A robot's lifting shaft runs in a ball screw nut that turns in a flanged ring. The ring needs a seat on the arm. Shaft, nut and the nut's pulley go in from above as one unit.

Datum: the arm's top face, on the shaft's axis.
- Arm: 54 mm bore through a 7 mm aluminium top; four M4 threads on a 64 mm circle, at 45°.
- Ring: 42 mm body reaching 14 mm below its seat; flange 54 mm wide and 4 mm thick; six holes for M3 on 48 mm.
- For the belt to line up, the ring's seat must be 10 mm above the datum.
- The pulley under the nut is 46 mm wide and is fitted after the ring is seated.
- A motor plate comes within 42 mm of the axis.
- Axial load 430 N at peak, plus knocks at the end stop.
- Indoors, lightly greased. 300 a year.

The 46 mm pulley can't pass a 42 mm seat, so the seat has to travel with the nut. The carrier is joined to the ring first, the pulley follows, and the whole unit drops through the arm's 54 mm bore.

I turn it from 6061-T6 and anodise it. The bore and the 5 mm spigot are cut in one chucking, so the nut runs true to the arm. The spigot has 0.02 mm of play in the 54 mm bore.

The flange is 10 mm thick, which sets the ring's height directly. It is 74 mm across, 5 mm short of the motor plate. Four M4 screws on 64 mm carry 430/4 = 108 N each at peak. Their 7 mm heads clear the ring's flange by 1.5 mm, so the unit can be unscrewed whole. Six M3 threads, 7.5 mm deep, hold the ring and end inside the metal.

The model, in CadQuery:

```python
"""Nut carrier."""

import cadquery as cq

PITCH = {3: 0.5, 4: 0.7, 5: 0.8, 6: 1, 8: 1, 12: 1, 20: 1.5}
CLEAR = {3: 3.4, 4: 4.5, 5: 5.5}
FIT = 0.02  # play of a spigot in its H7 bore
LEAD_IN = 0.5

# screw circles: radius, start angle, full angle, count
NUT_BODY = 42
NUT_SCREWS = (48 / 2, 0, 360, 6)
CARRIER_D, CARRIER_T, CARRIER_SEAT, CARRIER_SPIGOT_H = 74, 10, 54, 5
CARRIER_SCREWS = (64 / 2, 45, 360, 4)
TAP_DEPTH = 7.5

spigot = (
    cq.Workplane("XY")
    .circle((CARRIER_SEAT - FIT) / 2)
    .extrude(-CARRIER_SPIGOT_H)
    .faces("<Z").edges().chamfer(LEAD_IN)
)
bore = (
    cq.Workplane("XY", origin=(0, 0, -CARRIER_SPIGOT_H))
    .circle(NUT_BODY / 2)
    .extrude(CARRIER_SPIGOT_H + CARRIER_T)
)

carrier = (
    cq.Workplane("XY")
    .circle(CARRIER_D / 2)
    .extrude(CARRIER_T)
    .edges("%CIRCLE").chamfer(LEAD_IN)
    .union(spigot)
    .cut(bore)
    .edges(cq.selectors.RadiusNthSelector(0)).chamfer(LEAD_IN)
)

result = (
    carrier
    .faces(">Z").workplane(origin=(0, 0, 0))
    .polarArray(*CARRIER_SCREWS)
    .hole(CLEAR[4], CARRIER_T)
    .faces(">Z").workplane(origin=(0, 0, 0))
    .polarArray(*NUT_SCREWS)
    .hole(3, TAP_DEPTH)
    .faces(">Z").workplane(origin=(0, 0, 0))
    .polarArray(*NUT_SCREWS)
    .hole(3 - PITCH[3], TAP_DEPTH + 2 * PITCH[3])
)
```
